This is the first reduction of a small robot vacuum's gearbox: 5:1 from the motor, and the driver of another 5:1 stage. It turns freely on a fixed 2 mm steel pin. Take the seat round the pin as height zero; the gearbox cover is at 7.1 mm.

The motor's acetal pinion has 10 teeth of module 0.5, shifted by +0.35, at heights 3.5 to 6.9 mm. On the opposite side is the driven acetal wheel, with 50 teeth shifted by -0.35, at 0.4 to 3.4 mm. Both axes are 15 mm from the pin. A 3.9 mm hub stands up on the driven wheel's axis, to above 6 mm. The motor runs at 8,000 rpm with 0.7 mN·m and stalls at 3.7. The box is greased. We need 100,000 a year.

Both ratios are 5:1 at 15 mm centres, so the piece is a 50-tooth wheel and a 10-tooth pinion in one moulding. It runs at 1,600 rpm. At stall the pinion passes 3.7 x 5 = 18.5 mN·m, or 7.4 N at its 2.5 mm pitch radius.

Nylon 6 suits it because both neighbours are acetal, and the unlike pair wears better. The pinion is shifted by +0.35 to limit undercut on so few teeth, and the wheel by -0.35 to keep the centres. About 1 mm of material remains between the pinion's roots and the 2.15 mm bore.

The wheel lies at 3.8 to 6.4 mm, 0.4 mm above the driven wheel. Its tips clear the neighbouring hub by about 0.2 mm. A recess leaves a 1.4 mm web and a rim of nearly the same thickness, so the wheel shrinks evenly. The hub is 6.9 mm long, for 0.2 mm of end play.

CAD program (CadQuery, mm):

```python
"""First gear. Heights are from the floor under the robot: the seat round the pin, the brief's zero, is at 34.6."""

import math
import cadquery as cq

SHAFT_PLAY = 0.15  # of a steel shaft in a moulded bore
PIN_D = 2
MODULE, BACKLASH, SHIFT = 0.5, 0.1, 0.35
PINION_Z = 10
WHEEL_Z = 50
CASE_TOP = 41.7
SECOND_LEVEL = (35, 38)
FIRST_LEVEL = (38.4, 41)
END_PLAY = 0.2


def polar(r, angle):
    return r * math.cos(math.radians(angle)), r * math.sin(math.radians(angle))


def tooth_half_angle(teeth, shift, r):
    pitch_r = MODULE * teeth / 2
    alpha = math.radians(20)
    flank = math.acos(min(pitch_r * math.cos(alpha) / r, 1))
    half = (MODULE * (math.pi / 2 + 2 * shift * math.tan(alpha)) - BACKLASH / 2) / (2 * pitch_r)
    return math.degrees(half + math.tan(alpha) - alpha - math.tan(flank) + flank)


def toothed(plane, teeth, flank):
    """A wheel's outline with a tooth on +x. flank: (radius, half angle) at the root, where the involute starts, its middle and the tip."""
    outline = plane
    for k in range(teeth):
        rise, fall = ([polar(r, k * 360 / teeth + s * half) for r, half in flank] for s in (-1, 1))
        outline = outline.lineTo(*rise[0]) if k else outline.moveTo(*rise[0])
        if len(flank) > 3:
            outline = outline.lineTo(*rise[1])
        outline = outline.threePointArc(*rise[-2:]).lineTo(*fall[-1]).threePointArc(fall[-2], fall[-3])
        if len(flank) > 3:
            outline = outline.lineTo(*fall[0])
    return outline.close()


def spur(teeth, level, shift=0):
    """An involute spur gear with a 20 degree pressure angle."""
    pitch_r = MODULE * teeth / 2
    root, tip = pitch_r + MODULE * (shift - 1.25), pitch_r + MODULE * (shift + (0.9 if shift > 0 else 1))
    start = max(root, pitch_r * math.cos(math.radians(20)))
    radii = ([root] if start > root + 0.05 else []) + [start, (start + tip) / 2, tip]
    plane = cq.Workplane("XY", origin=(0, 0, level[0]))
    return toothed(plane, teeth, [(r, tooth_half_angle(teeth, shift, r)) for r in radii]).extrude(level[1] - level[0])


low, high = SECOND_LEVEL[0] - 0.4, CASE_TOP - END_PLAY
web_top = FIRST_LEVEL[0] + 1.4
bore_d = PIN_D + SHAFT_PLAY

recess = cq.Workplane("XY", origin=(0, 0, web_top)).circle(20.5 / 2).extrude(FIRST_LEVEL[1] - web_top)
hub = cq.Workplane("XY", origin=(0, 0, web_top)).circle(5 / 2).extrude(high - web_top)

result = (
    spur(WHEEL_Z, FIRST_LEVEL, -SHIFT)
    .union(spur(PINION_Z, (low, FIRST_LEVEL[0]), SHIFT))
    .cut(recess)
    .union(hub)
    .faces("<Z")
    .workplane(origin=(0, 0, low))
    .cskHole(bore_d, bore_d + 2 * 0.2, 90)
)
```
